- Closes the front end of a robot's control box and lets most of its cables in.
- The box is a folded aluminium channel of 2 mm sheet, 404 mm wide and 126 mm high outside. Heights below are from its underside.
- Cables: sixteen of up to 14 mm, through M20 glands (24 mm across flats), and two trunks of 16 and 18 mm, through M25 glands (29 mm across flats).
- Most cables end on a terminal strip 72 mm behind this end. It spans 162 mm to each side of the middle and 2 to 78 mm in height.
- A spanner must reach each gland.
- Rain, slurry and hosing outside; light tugs from the cables.
- 60 a year.

Eighteen cables have to enter where the terminals are, and every gland must stay reachable. I set them in two rows of nine, 28 and 68 mm above the underside, at 38 mm pitch. The outermost holes are 152 mm from the middle, so the cables run straight back to the strip.

An M20 gland is about 28 mm over its corners, which leaves 10 mm to the next one. The two M25 glands stand one above the other, with about 6 mm between their corners. That is the tightest place for a spanner.

The plate is 2 mm 5052, like the box, so the two weld together well. It covers the channel's whole end, 404 x 126 mm. One laser program cuts sixteen 20.3 mm holes, two of 25.3 mm and the outline. It is powder coated with the box.

CAD program (OpenSCAD, mm):

```openscad
// Gland plate.

$fn = 96;

GLAND_HOLE = 20.3;
CASE_X = 202;
CASE_H = 126;
CASE_T = 2;
GLAND_PITCH = 38;
GLAND_ROWS = [28, 68];
TRUNK_GLANDS = [for (z = GLAND_ROWS) [GLAND_PITCH, z]];
CASE_GLANDS = [for (z = GLAND_ROWS, k = [-4:4]) if (k != 1) [k * GLAND_PITCH, z]];

module rect(u0, u1, v0, v1, r) {
    translate([u0 + r, v0 + r])
        offset(r = r)
            square([u1 - u0 - 2 * r, v1 - v0 - 2 * r]);
}

module holes(points, d) {
    for (p = points)
        translate(p)
            circle(d = d);
}

module gland_plate() {
    rotate([90, 0, 0])
        linear_extrude(height = CASE_T, center = true)
            difference() {
                rect(-CASE_X, CASE_X, 0, CASE_H, 2 * CASE_T);
                holes(CASE_GLANDS, GLAND_HOLE);
                holes(TRUNK_GLANDS, GLAND_HOLE + 5);
            }
}

gland_plate();
```
